A slide-in quadcopter battery must click home, stay in when tugged, and come out when a finger presses upward through a notch in the aircraft's belly. This part does all three.

Datum: x rearward from the latch's screw, y from the middle, z up from the sill that the battery slides over (mm).

- Seat: a flat face at z 4.4 under the battery's end cap, in a channel 14.6 wide that ends at x 2.7. A 1.4 screw comes from below at x 0, y 0.
- Sill: top at z 0, inner face at x -1.05, out to y ±17.
- Finger notch: open below, 16.6 wide, from x -6 rearward. Its rim, 1.3 thick, also ends at z 0.
- The battery's underside is at z 9.
- Finger force: about 6 N.
- Dust, 0 to 40 °C, several battery changes a day.
- 60,000 a year.

Spring, catch and push-button can be one piece here: a hairpin in acetal, which bears repeated bending and slides easily over the sill.

The upper leg is screwed to the seat and fills the channel with 0.1 on each side. The bend lies 10 mm ahead of the screw, and the lower leg returns rearward at z 0.1, just over the sill, as the tab for the finger. Both legs are about 1.3 thick at the bend. A 3.3 mm hole in the tab lets screw and driver through.

Two barbs hang 0.8 below the sill's top at y ±10.0 to 12.6, outside the notch's rim. Their fronts slope, so pushing the battery in lifts them. Their backs are square and 0.1 from the sill's inner face, so a pull alone does not cam them up. I expect 6 N to lift them clear; this is to be tested.

The gap between the legs is formed by a slide and widens toward its open end.

The part in OpenSCAD (millimetres):

```openscad
/* Battery latch. A hairpin. Its upper leg is screwed under the cap, through a hole in the lower one, which is the tab that the finger presses in the notch.
6 N there lift the barbs over the sill; their backs are square, and a pull on the pack draws them further in.
Drawn in the aircraft's frame: the latch's screw is at x 82, y 0, and the sill's top at z 8. */

$fn = 96;
eps = 0.01;

TAIL = 82.6;
// finger notch in the tail, and the sill of the battery mouth
NOTCH_X = 76;
NOTCH = 8.3;
SILL = 8;
CAP_X = TAIL + 0.1;
CAP_Z = 11.1;
LATCH_SCREW = 82;
LATCH_END = 86.3;
LATCH_T = 1.3;
LATCH_Z = SILL + 0.1;
LATCH_HOLE = 3.3;
// middle of the hairpin's bend, its half width, the end of its fixed leg
LATCH_BEND = 72;
LATCH_HALF = 7.2;
LATCH_ROOT = 84.6;
// two barbs catch behind the sill, one on each side of the notch
CATCH_X = 80.85;
BARB = 0.8;
BARB_Y = [10, 12.6];
SCREW_CLEAR = 1.6;

TAB_Z = CAP_Z + LATCH_T;  // height of the seat under the battery's end cap

// The right half of a plan, with its mirror image.
function plan(half) = concat(half, [for (i = [len(half) - 1 : -1 : 0]) [half[i].x, -half[i].y]]);

// A side view (x, z), drawn out from y0 to y1.
module profile(y0, y1) {
    translate([0, y1, 0])
        rotate([90, 0, 0])
            linear_extrude(y1 - y0)
                children();
}

// Rounds the outer corners of an outline.
module rounded(r) {
    offset(r = r) offset(delta = -r) children();
}

// Each shape of the right side, and its twin on the left.
module pair() {
    children();
    mirror([0, 1, 0]) children();
}

// Side view of the latch's outside.
module hairpin() {
    r = (TAB_Z - LATCH_Z) / 2;
    start = LATCH_BEND - r;
    end = LATCH_END + 3;  // the rounding at this end stays clear of the latch
    profile(-30, 30)
        rounded(r - 0.01)
            translate([start, LATCH_Z])
                square([end - start, TAB_Z - LATCH_Z]);
}

// Between the latch's legs; it is drafted, and opens toward the tab's end, which rises furthest.
module latch_gap() {
    low = LATCH_Z + LATCH_T;
    high = TAB_Z - LATCH_T;
    end = LATCH_END + 20;
    rise = tan(0.55);
    bend = LATCH_BEND - (high - low) / 2;
    profile(-30, 30)
        rounded(0.75)
            polygon([
                [bend, low],
                [CATCH_X, low - (CATCH_X - bend) * rise],
                [LATCH_END + 1, low - 0.4],
                [end, low - 0.6],
                [end, high + (end - LATCH_SCREW) * rise],
                [bend, high - (LATCH_SCREW - bend) * rise]
            ]);
}

near = BARB_Y[0];
far = BARB_Y[1];
top = LATCH_Z + LATCH_T;
tip = SILL - BARB;

module tab() {
    translate([0, 0, LATCH_Z])
        linear_extrude(LATCH_T)
            polygon(plan([
                [LATCH_BEND - 5, LATCH_HALF],
                [NOTCH_X - 2.5, LATCH_HALF],
                [NOTCH_X - 1, NOTCH + 1.2],
                [CATCH_X - 2.8, far],
                [CAP_X, far],
                [CAP_X + 0.2, 13.2],
                [LATCH_END, 11.8]
            ]));
}

module fixed_leg() {
    translate([LATCH_BEND - 5, -LATCH_HALF, LATCH_Z])
        cube([LATCH_ROOT - LATCH_BEND + 5, 2 * LATCH_HALF, TAB_Z - LATCH_Z]);
}

module barb() {
    profile(near, far)
        polygon([
            [CATCH_X - 2.5, LATCH_Z + 0.1],
            [CATCH_X - 0.7, tip],
            [CATCH_X - 0.02, tip],
            [CATCH_X, LATCH_Z + 0.1]
        ]);
}

module latch() {
    difference() {
        union() {
            difference() {
                intersection() {
                    union() {
                        tab();
                        fixed_leg();
                    }
                    hairpin();
                }
                latch_gap();
            }
            pair() barb();
        }
        translate([LATCH_SCREW, 0, LATCH_Z - eps])
            cylinder(d = LATCH_HOLE, h = LATCH_T + eps);
        translate([LATCH_SCREW, 0, top + 1])
            cylinder(d = SCREW_CLEAR, h = TAB_Z - top - 1 + eps);
    }
}

latch();
```
